Each breaker in our transfer switch stands with its moulded back on an earthed steel deck. Twelve live screw heads lie in wells in that back, and we need an insulating barrier between them and the deck.

Measured from the middle of the back, the wells are 8.8 mm wide, at x −57, −39, −9, 9, 39 and 57, and at y 76 and −68. The heads end 2.9 mm inside the back's plane. The barrier must not stand proud of that plane; the case will be recessed to suit it. The back is 148.6 × 255.6 mm, but terminal wells begin at y ±100.

A 5 mm interlock rod slides through the back at (66, −24) in the left breaker and at (−66, −24) in the right one. Both cases have both guide holes, and the unused one must be shut.

Allow 10 mm of creepage to earth at pollution degree 3. Conductors inside reach 110 °C. Quantity: 6,000 a year.

With only 2.9 mm between live heads and earth, air alone won't do, so a solid sheet has to cover the wells. It is GPO-3, a glass-mat polyester laminate, because that neither takes up damp nor tracks in a polluted cabinet.

The sheet is 1.5 mm thick. Sunk flush in the case, it still clears the heads by 1.4 mm.

Its outline, 143 × 182 mm, follows from creepage. The outermost wells end at x 61.4 and y 80.4, so the surface path to the sheet's edge is 10.1 mm sideways and 10.6 mm lengthwise. It also stops 9 mm short of the terminal wells.

There is one hole, 7 mm wide, which leaves 1 mm round the rod. Because the sheet is otherwise symmetrical, the same piece is turned over for the other breaker: the hole then lies on the other side, and the unused guide is covered each time.

A router cuts this plain outline without a die. A laser would char the edge, just where the creepage path ends, and char conducts. The sheet is stuck on.

The model, in FreeCAD:

```python
"""Back sheet. It is stuck on with its hole round the interlock rod, and shuts the other rod guide."""

import FreeCAD as App
import Part
from FreeCAD import Vector

SIDES = (-1, 1)
BACK_SHEET_W, BACK_SHEET_L, BACK_SHEET_T = 143, 182, 1.5
FEELER_X = 66
ROD_HOLE = 7
LOCK_Y = -24

ROD_GUIDES = [(s * FEELER_X, LOCK_Y) for s in SIDES]

sheet = Part.makeBox(BACK_SHEET_W, BACK_SHEET_L, BACK_SHEET_T, Vector(-BACK_SHEET_W / 2, -BACK_SHEET_L / 2, 0))
corners = [e for e in sheet.Edges if abs(e.BoundBox.ZLength - BACK_SHEET_T) < 0.01]
sheet = sheet.makeFillet(1, corners)

for x, y in ROD_GUIDES[1:]:
    sheet = sheet.cut(Part.makeCylinder(ROD_HOLE / 2, BACK_SHEET_T + 2, Vector(x, y, -1)))

result = sheet
Part.show(result)
```
